A servo tilts a drone's propeller motor through 102° by a pair of spur gears. The wheel exists: module 1, 52 teeth, 20° pressure angle, 6 mm wide, hardened stainless steel, with its teeth thinned by 0.08 mm for play. We need its partner on the servo, at 39 mm between centres and half the wheel's size, so that the torque doubles.

The servo's output is a hexagon, 6.0 mm across flats and 5.8 mm long, in front of a round shoulder of 10 mm, with an M3 thread in its end for a screw and a 9 mm washer. The gear is put on through a 30 mm hole in the housing, in line with the output.

Torque at the servo is 2 N m in steady work and 4 N m at peak, in both directions. Play shows up directly as propeller wobble. The place is covered but not sealed: damp, grit, -20 to 50 °C. Two per aircraft make 300 a year.

At 39 mm between centres and module 1, the pair has 78 teeth, so this gear has 26. Its tip circle is 28 mm, which passes the 30 mm hole with 1 mm all round.

At 4 N m the teeth carry 4 / 0.013 = 308 N. Over 6 mm of width that is about 150 MPa at the root, easy for hardened steel. I take stainless 420, since it hardens and resists damp, and matches the wheel. The blank is turned, broached and hobbed, then hardened.

Play is kept down in two places. The teeth are thinned by only 0.08 mm. With the wheel's 0.08 mm that makes 0.16 mm between the gears, or 0.35° at the propeller. The bore is a hexagon of 6.04 mm, and retaining compound fills the 0.04 mm between it and the output.

The gear is 6 mm wide on a 5.8 mm hexagon, so the screw and washer pull on the gear and not on the output's end. It has no hub; the washer bears on the flat face.

The part in build123d (millimetres):

```python
"""Tilt pinion. Set on the servo's 6 mm hexagon with retaining compound, which takes up the play."""

import math
from build123d import *

Z = Vector(0, 0, 1)
module = 1
pinion_teeth = 26
gear_w = 6
backlash = 0.08
pinion_hex = 6.04


def gear_outline(teeth):
    """Teeth of 20 degrees, one of them on +x. Each flank is drawn as one arc, close to the involute that the hob cuts."""
    pitch_r, pressure = module * teeth / 2, math.radians(20)
    base_r, root_r, tip_r = pitch_r * math.cos(pressure), pitch_r - 1.25 * module, pitch_r + module
    involute = lambda a: math.tan(a) - a
    half = lambda r: (math.pi * module / 2 - backlash) / (2 * pitch_r) + involute(pressure) - involute(math.acos(min(base_r / r, 1)))
    at = lambda r, a: Vector(r * math.cos(a), r * math.sin(a))
    edges = []
    for k in range(teeth):
        a, following = 2 * math.pi * k / teeth, 2 * math.pi * (k + 1) / teeth
        rising, falling = ([at(r, a + s * half(r)) for r in (root_r, pitch_r, tip_r)] for s in (-1, 1))
        edges += [Edge.make_three_point_arc(*rising), Edge.make_three_point_arc(rising[2], at(tip_r, a), falling[2]), Edge.make_three_point_arc(*falling[::-1]),
                  Edge.make_three_point_arc(falling[0], at(root_r, (a + following) / 2), at(root_r, following - half(root_r)))]
    return Face(Wire(edges))


with BuildPart() as pinion:
    extrude(gear_outline(pinion_teeth), gear_w, dir=Z)
    with BuildSketch():
        RegularPolygon(pinion_hex / 2, 6, major_radius=False)
    extrude(amount=gear_w, mode=Mode.SUBTRACT)

result = pinion.part
```
